Design the arm that carries a front motor of a quadcopter frame. One shape must serve left and right; 1,000 a year, at low cost.

From the frame's centre, x toward the tail, y to the right, in mm, for the right arm:
- Motor axis at (-59.5, 95). Four M3 screws on a 16 circle, at 45° to the arm, and a shaft clip needing a 6 hole. The screws are 8 long and should enter the motor by 3.
- Two plates clamp the root, 5 apart. Their edge crosses the arm 80 from the motor axis.
- M3 screws at (-28, 13.5) and (-15.25, 15.25). A third, at (0, 19), is shared half and half with the rear arm.
- The rear arm butts along x = 0, from y = 9.5 to 24.3; the left arm meets it along y = 0.
- An M2 screw may pass at (-10, 10).
- A TPU guard snaps round the motor pad from below. Outside the motor, from 15.3 beyond its axis, it hooks over the pad's tip.
- Thrust: 18 N upward. Expect crashes.

Thrust bends the arm over 80 mm, so depth matters most, and the clamp fixes that at 5 mm. An 8 mm motor screw then enters the motor by the 3 mm asked for.

The arm is cut from 5 mm carbon-fibre epoxy plate, with most of its fibres along the arm. The shank is about 10.6 mm wide. Where its straight part ends, the stress is 18 N × 61 mm / 42 mm³ = 26 MPa, which is safe. With a modulus of about 50 GPa the motor rises 18 × 80³ / (3 × 50,000 × 104) = 0.6 mm. Large radii widen the shank into the root, where the moment is greatest.

Crashes decide the material. Phenolic laminate would be cheaper, but it breaks at about 120 MPa, which is 120 × 42 / 61 = 83 N at the motor: a 0.6 kg craft landing on one arm at only 14 g. With a modulus of about 8 GPa, it would also let thrust lift the motor by 3.7 mm. The carbon plate breaks at about 500 MPa, so it holds 500 × 42 / 61 = 344 N, or 58 g. It costs more, and the hardest crashes will still break an arm. It also conducts, so the motor's leads mustn't chafe on it.

The arm is routed. Both faces get the same 0.8 mm bevel and lead-ins, so it can be turned over for the other side. The root's butting edges stand 0.02 mm back from the shared lines, so the neighbours square each other up. The M3 holes in the root are 3.1 mm, and the shared one is a half notch.

CAD program (FreeCAD, mm):

```python
"""Front arm, as it lies on the right side. The origin is on the motor axis at the underside; x runs out along the arm, y across it toward the nose."""

import math
import FreeCAD as App
import Part
from FreeCAD import Vector

M3_CLEAR = 3.2
M2_CLEAR = 2.2
M3_CLOSE = 3.1  # for the screws that locate the arms
ARM_BEVEL = 0.8
LEAD_IN = 0.3  # at the mouths of screw holes and seats
ARM_T = 5.0  # carbon-fibre epoxy plate, with most of its fibres along x
STACK, SMALL_STACK = 30.5, 20.0  # standard 30.5 x 30.5 (M3) and 20 x 20 (M2) board patterns
FRONT_POST = (-28.0, 13.5)
SEAM_SCREW = (0.0, 19.0)  # lies half in each of two arm roots, and keys them together
FRONT_MOTOR = (-59.5, 95.0)
FRONT_ANGLE = 120.5
MOTOR_PCD, MOTOR_BORE = 16.0, 6.0  # standard 16 mm M3 base of a 2207 or 2306 motor
SHANK_IN = -4.6
PAD_TIP = 17.2  # its end lies under the guard's hook
PAD = [(-14.5, 5.7, 14), (-5.7, 11.3, 4.5), (0.3, 8.0, 5), (5.5, 10.1, 8), (PAD_TIP, 9.8, 1.5), (PAD_TIP, 4.3, 1.5), (10.2, 0.7, 4),
       (9.6, -9.3, 4.4), (3.6, -10.3, 3), (-1.0, -7.7, 2), (-6.3, -10.8, 4), (-15.0, -4.9, 14)]
ARCH_Y = 24.3
FRONT_ARCH_R = 19.0
ROOT_GAP = 0.02  # half the play between two neighbouring roots, which butt and clock each other
DIAMOND_X, DIAMOND_Y = 7.0, 9.5
FRONT_FLANK = [(-21.0, ROOT_GAP, 0), (-32.5, 8.0, 3), (-32.5, 15.5, 3), (-30.3, 19.0, 5), (-30.0, 33.0, 25)]


def outline(corners):
    """A face from corners (x, y, radius), which may run either way round."""
    points = [Vector(x, y, 0) for x, y, r in corners]
    bends = []  # start, middle and end of the arc at each corner
    for i, p in enumerate(points):
        r = corners[i][2]
        if r == 0:
            bends.append((p, p, p))
            continue
        back = (points[i - 1] - p).normalize()
        ahead = (points[(i + 1) % len(points)] - p).normalize()
        half = back.getAngle(ahead) / 2
        reach = r / math.tan(half)
        inward = (back + ahead).normalize()
        bends.append((p + back * reach, p + inward * (r / math.sin(half) - r), p + ahead * reach))
    edges = []
    for i, (start, middle, end) in enumerate(bends):
        edges.append(Part.LineSegment(bends[i - 1][2], start).toShape())
        if corners[i][2] > 0:
            edges.append(Part.Arc(start, middle, end).toShape())
    return Part.Face(Part.Wire(edges))


def break_edges(part, *ends, size):
    """Chamfers the outline of a plate's lowest (0) or highest (-1) face."""
    faces = sorted(part.Faces, key=lambda f: f.CenterOfMass.z)
    return part.makeChamfer(size, [edge for end in ends for edge in faces[end].OuterWire.Edges])


def lead_in(part, *ends):
    """Chamfers the round holes in a piece's lowest (0) or highest (-1) face."""
    faces = sorted(part.Faces, key=lambda f: f.CenterOfMass.z)
    return part.makeChamfer(LEAD_IN, [wire.Edges[0] for end in ends for wire in faces[end].Wires if len(wire.Edges) == 1])


def drill(x, y, diameter):
    """A cutter for a hole through the plate."""
    return Part.makeCylinder(diameter / 2, ARM_T + 2, Vector(x, y, -1))


motor = FRONT_MOTOR
angle = FRONT_ANGLE
flank = FRONT_FLANK
arch_r = FRONT_ARCH_R
post = FRONT_POST

way = math.copysign(1, motor[0])


def own(x, y):
    p = App.Rotation(Vector(0, 0, 1), -angle).multVec(Vector(x - motor[0], y - motor[1], 0))
    return p.x, p.y


root = [(way * ROOT_GAP, ARCH_Y, 0), (way * ROOT_GAP, DIAMOND_Y, 0), (way * DIAMOND_X, ROOT_GAP, 0), *flank]
arch_u = (ARCH_Y - motor[1] + way * SHANK_IN * math.cos(math.radians(angle))) / math.sin(math.radians(angle))
corners = [(*own(x, y), r) for x, y, r in root] + [(u, -way * v, r) for u, v, r in [*PAD, (arch_u, SHANK_IN, arch_r)]]

part = outline(corners).extrude(Vector(0, 0, ARM_T))
seam_screw = drill(*own(*SEAM_SCREW), M3_CLOSE)
seam_screw.rotate(Vector(*own(*SEAM_SCREW), 0), Vector(0, 0, 1), -angle)  # turns the cylinder's seam line away from the arm
part = part.cut(seam_screw)
part = break_edges(part, 0, -1, size=ARM_BEVEL)

holes = [drill(*own(*post), M3_CLOSE),
         drill(*own(way * STACK / 2, STACK / 2), M3_CLOSE),
         drill(*own(way * SMALL_STACK / 2, SMALL_STACK / 2), M2_CLEAR)]
for i in range(4):
    a = math.radians(45 + 90 * i)
    holes.append(drill(MOTOR_PCD / 2 * math.cos(a), MOTOR_PCD / 2 * math.sin(a), M3_CLEAR))
part = part.cut(holes)
part = lead_in(part, 0, -1)
part = part.cut(drill(0, 0, MOTOR_BORE))

result = part
Part.show(result)
```
